We need the foot of a small bench-top robot arm, 20 a year. Nothing clamps it down, and the arm leans out over either end, along the foot's length. At worst it pulls with 0.16 N m about the centre.

Take the centre of the underside as datum. The arm stands on a separate disc, 38.94 mm across and 5.5 mm thick, whose top lies 8.5 mm above the datum. The disc has three M2 threads in its underside, 3.7 mm deep, on a 26 mm circle, with one on the length axis. It must be held from below, and nothing may stand out under the foot.

The bench leaves 220 × 140 mm. The foot may weigh up to 650 g. Wires will be taped to its top. The room is a dry lab.

The foot has to resist tipping by its own weight, yet stay under 650 g. I mill it from aluminium 6061-T6, 188 × 120 × 10 mm. Less its pocket that is 215 cm³, or 0.58 kg, and an end lifts only at 0.58 × 9.81 × 0.094 = 0.53 N m, against 0.16. The same plate in steel would weigh 1.7 kg.

The disc drops into a 39 mm pocket with 0.06 mm of play. The pocket's floor is 3 mm thick. Three M2 × 6 countersunk screws, sunk by 0.1 mm, pass through it and reach 3.1 mm into the disc, short of the end of its threads. A recess of 50 mm, 1.5 mm deep, surrounds the disc, level with its top.

Outline, pocket and recess are cut from above in one holding; then the plate is turned over, faced and countersunk. The corners have 5.5 mm chamfers, and there are four spare holes.

The model, in FreeCAD:

```python
"""Base plate."""

import math

import FreeCAD as App
import Part
from FreeCAD import Vector

PLATE_L, PLATE_W, PLATE_T = 188, 120, 10
PLATE_CORNER, PLATE_EDGE = 5.5, 0.3
RECESS_D, RECESS_DEPTH, RECESS_CHAMFER = 50, 1.5, 1
SPARE_HOLES = ((4, 73, -37), (4, 84, 4), (4, -77, 38), (2.5, -63, 21))  # diameter, x, y
SPARE_CHAMFER = 0.3
DISC_D, DISC_SEAM, DISC_T = 39, 0.2, 5.5
DISC_PCD, DISC_SCREWS = 26, 3
DISC_SCREW_HEAD = 4.48
DISC_SCREW_CLEAR = 2.4
DISC_SCREW_SUNK = 0.1
FLOOR_Z = PLATE_T - RECESS_DEPTH


def plate_outline():
    x, y, c = PLATE_L / 2, PLATE_W / 2, PLATE_CORNER
    points = [(x, c - y), (x, y - c), (x - c, y), (c - x, y),
              (-x, y - c), (-x, c - y), (c - x, -y), (x - c, -y)]
    points = [Vector(px, py, 0) for px, py in points]
    return Part.Face(Part.makePolygon(points + points[:1]))


plate = plate_outline().extrude(Vector(0, 0, PLATE_T))
plate = plate.makeChamfer(PLATE_EDGE, [e for e in plate.Edges if e.BoundBox.ZLength < 0.01])

seat_z = FLOOR_Z - DISC_T
cuts = [
    Part.makeCylinder(RECESS_D / 2, RECESS_DEPTH, Vector(0, 0, FLOOR_Z)),
    Part.makeCone(RECESS_D / 2, RECESS_D / 2 + RECESS_CHAMFER, RECESS_CHAMFER,
                  Vector(0, 0, PLATE_T - RECESS_CHAMFER)),
    Part.makeCylinder(DISC_D / 2, DISC_T, Vector(0, 0, seat_z)),
    Part.makeCone(DISC_D / 2, DISC_D / 2 + DISC_SEAM, DISC_SEAM,
                  Vector(0, 0, FLOOR_Z - DISC_SEAM)),
]

for d, x, y in SPARE_HOLES:
    cuts.append(Part.makeCylinder(d / 2, PLATE_T, Vector(x, y, 0)))
    cuts.append(Part.makeCone(d / 2, d / 2 + SPARE_CHAMFER, SPARE_CHAMFER,
                              Vector(x, y, PLATE_T - SPARE_CHAMFER)))

screw_r = DISC_SCREW_CLEAR / 2
sink_r = DISC_SCREW_HEAD / 2 + DISC_SCREW_SUNK
for i in range(DISC_SCREWS):
    angle = 2 * math.pi * i / DISC_SCREWS
    pos = Vector(DISC_PCD / 2 * math.cos(angle), DISC_PCD / 2 * math.sin(angle), 0)
    cuts.append(Part.makeCylinder(screw_r, seat_z, pos))
    cuts.append(Part.makeCone(sink_r, screw_r, sink_r - screw_r, pos))

for tool in cuts:
    plate = plate.cut(tool)

result = plate.removeSplitter()
Part.show(result)
```
